Background: a robot's elbow hangs under its forearm and turns on one crossed roller bearing. This part holds the bearing's outer ring and the grease seal. Heights run from the forearm's seat toward the output.

Requirements:
- Bearing: 80 mm outside, from height 7 to 20, preloaded (clearance −0.008 to 0 mm).
- A carrier plate lies between forearm and housing up to height 4. Its 80 mm spigot goes on to height 7 and presses the ring. It brings five M3 screws on a 96 mm circle and an 80 × 1.5 O-ring round the spigot's root.
- Forearm: ten M5 threads on the same circle, and a 4 mm dowel.
- Seal: 72 × 7 mm, outer face at 27.5, on a 60 mm output.
- The moving link's face is at height 30. A block on it starts 55 mm from the axis.
- A 4 mm setting pin enters the end face 39.5 mm from the axis, opposite the dowel.
- Loads: 57 N m tipping; 10 kN sideways in a crash.
- The joint warms by about 30 °C.
- 300 a year.

The bearing's fit decides the material. An aluminium housing would grow about 0.028 mm more than the ring over 80 mm and 30 °C, and leave it loose in its bore. Steel C45 grows with the ring, and lets the body be 86 mm across with only 3 mm round the bearing.

It is a ring, so I turn it from hollow bar and drill it on the mill. The flange is 107 mm across, 1 mm beyond the counterbores of the M5 heads, and 9 mm thick. The M5 heads sink 5.2 mm into it, leaving 3.8 mm of steel beneath them. The M3 and dowel holes are blind.

The bore steps from 80 mm to 72 mm for the seal, and then to 62 mm, which clears the output by 1 mm all round. A groove 84 mm across and 1.2 mm high at the mouth takes the O-ring. The end stops at height 29.5, half a millimetre short of the moving link. Blackening protects it without building up on the fits.

CAD program (FreeCAD, mm):

```python
"""Elbow housing."""

import math
import FreeCAD as App
import Part
from FreeCAD import Vector

LEAD_IN, EDGE = 0.5, 0.3  # chamfers on seats, and on other turned edges
PITCH = {3: 0.5, 4: 0.7, 5: 0.8, 6: 1, 8: 1.25}
TAP_DRILL = {3: 2.5, 4: 3.3, 5: 4.2, 6: 5, 8: 6.8}
CLEAR = {3: 3.4, 4: 4.5, 5: 5.5, 6: 6.6, 8: 9, 10: 11}
COUNTERBORE = {3: 6, 4: 8, 5: 9, 6: 11, 8: 14, 10: 17}
DRILL_POINT = 140
REAM_STOCK, REAM_RUN_OUT = 0.2, 1


def bolt_circle(diameter, count, start=0, x=0):
    angles = [math.radians(start + 360 * k / count) for k in range(count)]
    return [(x + diameter / 2 * math.cos(a), diameter / 2 * math.sin(a)) for a in angles]


def polar(radius, angle):
    return radius * math.cos(math.radians(angle)), radius * math.sin(math.radians(angle))


JOINT_FLANGE_D = 107
JOINT_BODY_D = 86
CARRIER_FLANGE_T = 4
JOINT_FLANGE_TOP = 13
HOUSING_TOP = 29.5
HOUSING_Z = CARRIER_FLANGE_T
JOINT_PCD, JOINT_BOLTS = 96, 10
JOINT_HOLES = bolt_circle(JOINT_PCD, JOINT_BOLTS)
JOINT_DOWEL_AT = (0, -JOINT_PCD / 2)
JOINT_DOWEL_D = 4
JOINT_DOWEL_DEPTH = 6
ELBOW_SUNK = 5.2  # the elbow's bolt heads lie below the flange face
CARRIER_HOLES, CARRIER_THREAD = bolt_circle(JOINT_PCD, 5, 18), 5.5
ROLLER_OD = 80
ROLLER_W = 13
ROLLER_Z = 7
ROLLER_TOP = ROLLER_Z + ROLLER_W
SEAL_OD = 72
SEAL_TOP = 27.5
OUTPUT_D = 60
ZERO_PIN_AT = (39.5, 0)
ZERO_PIN_D = 4
ZERO_PIN_DEPTH = 4
HOUSING_GLAND_W = 2
HOUSING_GLAND_H = 1.2
ELBOW_TURN = 90  # puts the setting pin's hole on +y, opposite the dowel
ELBOW_ZERO_PIN_AT = polar(ZERO_PIN_AT[0], 180 - ELBOW_TURN)
HOUSING_SECTION = [
    (ROLLER_OD + 2 * HOUSING_GLAND_W, HOUSING_Z), (JOINT_FLANGE_D, HOUSING_Z, EDGE), (JOINT_FLANGE_D, JOINT_FLANGE_TOP, EDGE),
    (JOINT_BODY_D, JOINT_FLANGE_TOP), (JOINT_BODY_D, HOUSING_TOP, LEAD_IN), (OUTPUT_D + 2, HOUSING_TOP, EDGE), (OUTPUT_D + 2, SEAL_TOP),
    (SEAL_OD, SEAL_TOP), (SEAL_OD, ROLLER_TOP, LEAD_IN), (ROLLER_OD, ROLLER_TOP), (ROLLER_OD, CARRIER_FLANGE_T + HOUSING_GLAND_H, EDGE),
    (ROLLER_OD + 2 * HOUSING_GLAND_W, CARRIER_FLANGE_T + HOUSING_GLAND_H)]


def chamfered(section):
    """The corners of a half section in the XZ plane, with its chamfers drawn out."""
    plain, points = [Vector(p[0] / 2, 0, p[1]) for p in section], []
    for k, corner in enumerate(section):
        here, beside = plain[k], (plain[k - 1], plain[(k + 1) % len(plain)])
        points += [here + (other - here).normalize() * corner[2] for other in beside] if len(corner) > 2 else [here]
    return points


def turned(section):
    points = chamfered(section)
    face = Part.Face(Part.makePolygon(points + points[:1]))
    return face.revolve(Vector(0, 0, 0), Vector(0, 0, 1), 360)


def from_above(points, z):
    return [App.Placement(Vector(x, y, z), App.Rotation()) for x, y in points]


def from_below(points, z):
    return [App.Placement(Vector(x, y, z), App.Rotation(Vector(1, 0, 0), 180)) for x, y in points]


def point_length(d):
    return d / 2 / math.tan(math.radians(DRILL_POINT / 2))


def core_depth(size, depth):
    """Depth of the tap drill's full diameter under a thread of that depth."""
    return round(depth + 1.5 * PITCH[size] + 0.1, 1)


def stepped_hole(d, depth, core, core_end):
    return turned([(0, 0), (d, 0), (d, -depth), (core, -depth), (core, -core_end), (0, -core_end - point_length(core))])


def tapped_hole(size, depth):
    return stepped_hole(size, depth, TAP_DRILL[size], core_depth(size, depth))


def reamed_hole(d, depth):
    return stepped_hole(d, depth, d - REAM_STOCK, depth + REAM_RUN_OUT)


def plain_hole(d, depth):
    return Part.makeCylinder(d / 2, depth, Vector(0, 0, -depth))


def drilled(body, hole, places):
    return body.cut([hole.transformed(place.toMatrix()) for place in places])


housing = turned(HOUSING_SECTION)
joint_places = from_above(JOINT_HOLES, JOINT_FLANGE_TOP)
housing = drilled(housing, plain_hole(COUNTERBORE[5], ELBOW_SUNK), joint_places)
housing = drilled(housing, plain_hole(CLEAR[5], JOINT_FLANGE_TOP), joint_places)
housing = drilled(housing, tapped_hole(3, CARRIER_THREAD), from_below(CARRIER_HOLES, HOUSING_Z))
housing = drilled(housing, reamed_hole(JOINT_DOWEL_D, JOINT_DOWEL_DEPTH), from_below([JOINT_DOWEL_AT], HOUSING_Z))
housing = drilled(housing, reamed_hole(ZERO_PIN_D, ZERO_PIN_DEPTH), from_above([ELBOW_ZERO_PIN_AT], HOUSING_TOP))

result = housing
Part.show(result)
```
